- Belly door of a toy drone; a child opens it by fingertip to change the cell.
- Datum: craft's centre on the belly's outer face, y to the tail, z up, mm.
- Hatch: 25.6 wide, y -29.7 to 27.1, then a notch 9.8 wide to an edge at y 30.2. The belly there is 1 thick.
- Hinge bearings: slots 2.2 wide in walls from x ±13.3 to ±14.2, axis at y -27.4, z 2. It opens 95°.
- The cell rests on it at z 1.4 and may press with 11 N in a crash.
- The pouch ends at y 14.8. The door helps to stop it there, clear of the electronics behind.
- Over the middle 9.3 of the notch's width there is room up to z 13.1, from the cell's plug at y 25 to y 31.8, behind the belly's edge. The switch's slider lies close beside it. On both sides of that room a wall at y 26.1 to 27 reaches down to z 1.65 and stops the closing door. The ground is at z -4.
- The cell needs air.
- 60,000 a year.

A snap latch wears out or breaks if its spring is short, and the door itself is only 1.4 mm thick. So the latch is a bow: two legs, 9 mm wide and 1.4 mm thick, that rise into the free room and join at the top. About 4 N should free it, to be tested; at the top of the bow that makes 4 x 11.6 / 2.94 mm³ = 16 MPa, which ABS takes repeatedly.

The barb hooks 0.7 mm over the belly's edge. It lies level with the door, so a door that bows under the cell doesn't unhook itself. A tab for the fingertip stands 0.8 mm below the belly, still 3.2 mm off the ground.

The door is 25.2 mm wide, 0.2 mm clear on each side, and turns on two moulded 2 mm pegs. A low rib at y 15.6 stops the pouch. Seven slots of 12 x 2.6 mm let air through.

CAD program (CadQuery, mm):

```python
"""Cell door. Its latch is a bow with the barb level with the door, so that bending the door can't unhook it.

Here z is measured from the ground, so the belly's outer face, the brief's z 0, lies at z 4."""

import math
import cadquery as cq

DRAFT = math.tan(math.radians(0.7))
WALL = 1
BELLY = 4
FLOOR = BELLY + WALL
POUCH = 40
CELL_FRONT = -25.2  # y of the pouch's front end
POUCH_Y = CELL_FRONT + POUCH / 2
SHOULDER_Y, SHOULDER_HALF, SHOULDER_LAP = CELL_FRONT + POUCH + 0.8, 9, 1.3  # the door's rib: it stops the pouch behind, clear of the electronics
HATCH_HALF = 12.8
HATCH_REAR = 27.1
DOOR_PEG = 2
DOOR_Y = -27.4
DOOR_THICK = 1.4
DOOR_Z, DOOR_HALF, DOOR_END, CELL_Z = FLOOR + DOOR_PEG / 2, HATCH_HALF - 0.2, HATCH_REAR - 0.3, BELLY + DOOR_THICK
DOOR_SLOTS, DOOR_SLOT_PITCH, DOOR_SLOT = 7, 5, (12, 2.6)
LATCH_HALF, LATCH_THICK, LATCH_GAP, LATCH_BEND_Z, LATCH_TAB = 4.5, 1.4, 1.8, 13.9, 0.8  # 4 N at the tab free it
LATCH_SILL = DOOR_END + LATCH_GAP + LATCH_THICK + 0.2
LATCH_BARB = 0.7


def slab(x0, x1, y0, y1, z0, z1):
    return cq.Workplane("XY").box(x1 - x0, y1 - y0, z1 - z0, centered=False).translate((x0, y0, z0))


def rib(x0, x1, y0, y1, end, root):
    """A drafted block that has these sizes at its free end and grows toward its root."""
    g = abs(root - end) * DRAFT
    return (
        cq.Workplane("XY", origin=((x0 + x1) / 2, (y0 + y1) / 2, root))
        .rect(x1 - x0 + 2 * g, y1 - y0 + 2 * g)
        .workplane(offset=end - root)
        .rect(x1 - x0, y1 - y0)
        .loft(ruled=True)
    )


def latch_bow(grow, low):
    """The gap in the latch's bow, grown by so much in side view and run down to low."""
    a, b, lean = DOOR_END - grow, DOOR_END + LATCH_GAP + grow, 0.3
    return (
        cq.Workplane("YZ")
        .moveTo(b - lean, LATCH_BEND_Z)
        .threePointArc(((a + b) / 2, LATCH_BEND_Z + (b - a) / 2 - lean), (a + lean, LATCH_BEND_Z))
        .lineTo(a, DOOR_Z)
        .lineTo(a, low)
        .lineTo(b, low)
        .lineTo(b, DOOR_Z)
        .close()
        .extrude(LATCH_HALF, both=True)
    )


curl, leg, tip = DOOR_Z - BELLY, DOOR_END + LATCH_GAP + LATCH_THICK / 2, LATCH_SILL + LATCH_BARB
inner = curl - DOOR_THICK
diagonal = math.sqrt(0.5)

# the latch
barb = (
    cq.Workplane("YZ")
    .moveTo(leg, FLOOR + 0.05)
    .lineTo(tip, FLOOR + 0.05)
    .lineTo(tip, DOOR_Z)
    .lineTo(leg, DOOR_Z + 3.2)
    .close()
    .extrude(LATCH_HALF, both=True)
)
envelope = (
    rib(0.15 - LATCH_HALF, LATCH_HALF - 0.15, 20, 35, DOOR_Z + 0.15 / DRAFT, DOOR_Z)
    .union(slab(-9, 9, 20, 35, BELLY, DOOR_Z))
    .union(slab(-9, 9, DOOR_END + 1, 35, 0, BELLY))
)
latch = latch_bow(LATCH_THICK, BELLY - LATCH_TAB).union(barb).cut(latch_bow(0, 0)).intersect(envelope)

# the plate with a round front, and the pegs' axle through it
plate = (
    cq.Workplane("YZ")
    .moveTo(DOOR_END, BELLY)
    .lineTo(DOOR_Y, BELLY)
    .threePointArc((DOOR_Y - curl * diagonal, DOOR_Z + curl * diagonal), (DOOR_Y + curl, DOOR_Z))
    .lineTo(DOOR_Y + curl, CELL_Z)
    .lineTo(DOOR_END, CELL_Z)
    .close()
    .extrude(DOOR_HALF, both=True)
)
axle = (
    cq.Workplane("YZ", origin=(0, DOOR_Y, DOOR_Z))
    .circle(DOOR_PEG / 2)
    .extrude(DOOR_HALF + 1.8, both=True)
)

# the room between the cheeks, which leaves the plate's curl at the front
room = (
    cq.Workplane("YZ")
    .moveTo(DOOR_Y - inner, DOOR_Z)
    .threePointArc((DOOR_Y - inner * diagonal, DOOR_Z - inner * diagonal), (DOOR_Y, CELL_Z))
    .lineTo(DOOR_Y + curl + 1, CELL_Z)
    .lineTo(DOOR_Y + curl + 1, DOOR_Z + curl + 1)
    .lineTo(DOOR_Y - curl - 1, DOOR_Z + curl + 1)
    .lineTo(DOOR_Y - curl - 1, DOOR_Z)
    .close()
    .extrude(DOOR_HALF - 1.5, both=True)
)

shoulder = rib(-SHOULDER_HALF, SHOULDER_HALF, SHOULDER_Y, SHOULDER_Y + 1, CELL_Z + SHOULDER_LAP, CELL_Z - 0.2)
slots = (
    cq.Workplane("XY", origin=(0, POUCH_Y, BELLY))
    .rarray(1, DOOR_SLOT_PITCH, 1, DOOR_SLOTS)
    .slot2D(*DOOR_SLOT)
    .extrude(DOOR_THICK)
)

result = plate.union(axle).cut(room).union(latch).union(shoulder).cut(slots)
```
